- Covers an instrument box on top of an arch, and carries the instruments.
- Datum: centre of the box's top; positions are (aft, starboard) in mm.
- Box top: 410 × 280 mm, 50 mm corners, with an opening of 334 × 204 mm. The lid must not overhang it.
- M5 threads in the box at (±178, ±96) and (±60, ±113).
- M16 studs: cameras (-149, 60) and (-143, -45), satellite antenna (-50, 0), weather station (45, -20), light (150, -35).
- M16 vent at (-25, 76).
- Underneath: a junction box, 110 × 70 mm, at (85, 62), and a magnetic heading sensor, 50 × 36 mm, at (-87, 70).
- Worst load: 25 N of wind, 200 mm up the weather station.
- Spray and sun; six a year.

With these instruments and the junction box on the lid, one piece comes off for service and no lead has to be undone from its instrument first. It must be stiff, and it must not be magnetic so close to the heading sensor. Aluminium 5052 answers both, cut by laser and painted.

The plate is 4 mm thick. The weather station's moment is 25 × 0.2 = 5 N m; a strip only 50 mm wide would carry that at 38 MPa.

At 380 × 250 mm the lid stays 15 mm inside the box's edge and leaves a land 23 mm wide round the opening for a gasket. Eight 5.5 mm holes hold it down on that land. Five holes of 16.5 mm take the studs and a sixth takes the vent. The underside is plain, so the junction box and the heading sensor are simply bonded to it.

CAD program (build123d, mm):

```python
"""Crown lid. x runs aft and y to starboard; the centre of the box is at x = 435, y = 0, and the lid's underside is at z = 0."""

from build123d import *

WALL = 4
CROWN_X = 435
CROWN_L = 410
CROWN_W = 280
CROWN_LID_INSET = 15
STUDS = {"Camera": [(286, 60), (292, -45)], "Satellite antenna": [(385, 0)], "Weather station": [(480, -20)], "Masthead light": [(585, -35)]}
SMALL_GLAND_D = 16
BREATHER_HOLE, CROWN_BREATHER = SMALL_GLAND_D + 0.5, (410, 76)  # the box breathes through a membrane vent, so that sun and cold leave it unloaded


def rod(d, start, way, length):
    return Solid.make_cylinder(d / 2, length, Plane(start, z_dir=way))


def rounded_outline(corners):
    """A flat face through corners (u, v) or (u, v, radius)."""
    with BuildSketch() as outline:
        with BuildLine():
            Polyline(*[c[:2] for c in corners], close=True)
        make_face()
        for c in corners:
            if len(c) > 2:
                fillet(outline.vertices().sort_by_distance((*c[:2], 0))[0], c[2])
    face = outline.face()
    return face if face.normal_at().Z > 0 else -face


SIDES = (-1, 1)  # port, starboard


def bores(holes):
    cutters = []
    for h in holes:
        d, tip = h.get("ream", h["d"]), h["at"] + h["along"] * h["depth"]
        cutters.append(rod(d, h["at"], h["along"], h["depth"]))
        if h.get("tap_depth", h["depth"]) < h["depth"]:
            cutters.append(Solid.make_cone(d / 2, 0, 0.3 * d, Plane(tip, z_dir=h["along"])))
        if "countersink" in h:
            cutters.append(Solid.make_cone(h["countersink"] / 2 + 0.5, 0, h["countersink"] / 2 + 0.5, Plane(h["at"] - h["along"] * 0.5, z_dir=h["along"])))
        if "tap" in h:
            cutters.append(rod(h["tap"], h["at"], h["along"], h.get("tap_depth", h["depth"])))
    return cutters


def corners_of(a, b):
    return [(u * a, v * b) for u in SIDES for v in SIDES]


CROWN_SCREWS = [(CROWN_X + u, v) for u, v in corners_of(CROWN_L / 2 - 27, 96) + corners_of(60, CROWN_W / 2 - 27)]


def oblong(x0, x1, width, radius):
    return rounded_outline([(x0, -width / 2, radius), (x1, -width / 2, radius), (x1, width / 2, radius), (x0, width / 2, radius)])


def crown_face(inset):
    return oblong(CROWN_X - CROWN_L / 2 + inset, CROWN_X + CROWN_L / 2 - inset, CROWN_W - 2 * inset, 50 - inset)


outline = crown_face(CROWN_LID_INSET)
thickness = WALL
openings = [(x, y, 5.5) for x, y in CROWN_SCREWS] + [(x, y, 16.5) for spots in STUDS.values() for x, y in spots] + [(*CROWN_BREATHER, BREATHER_HOLE)]
holes = ()

with BuildPart() as flat:
    with BuildSketch():
        add(outline)
        for x, y, d in openings:
            with Locations((x, y)):
                Circle(d / 2, mode=Mode.SUBTRACT)
    extrude(amount=thickness)
    if holes:
        add(bores(holes), mode=Mode.SUBTRACT)

result = flat.part
```
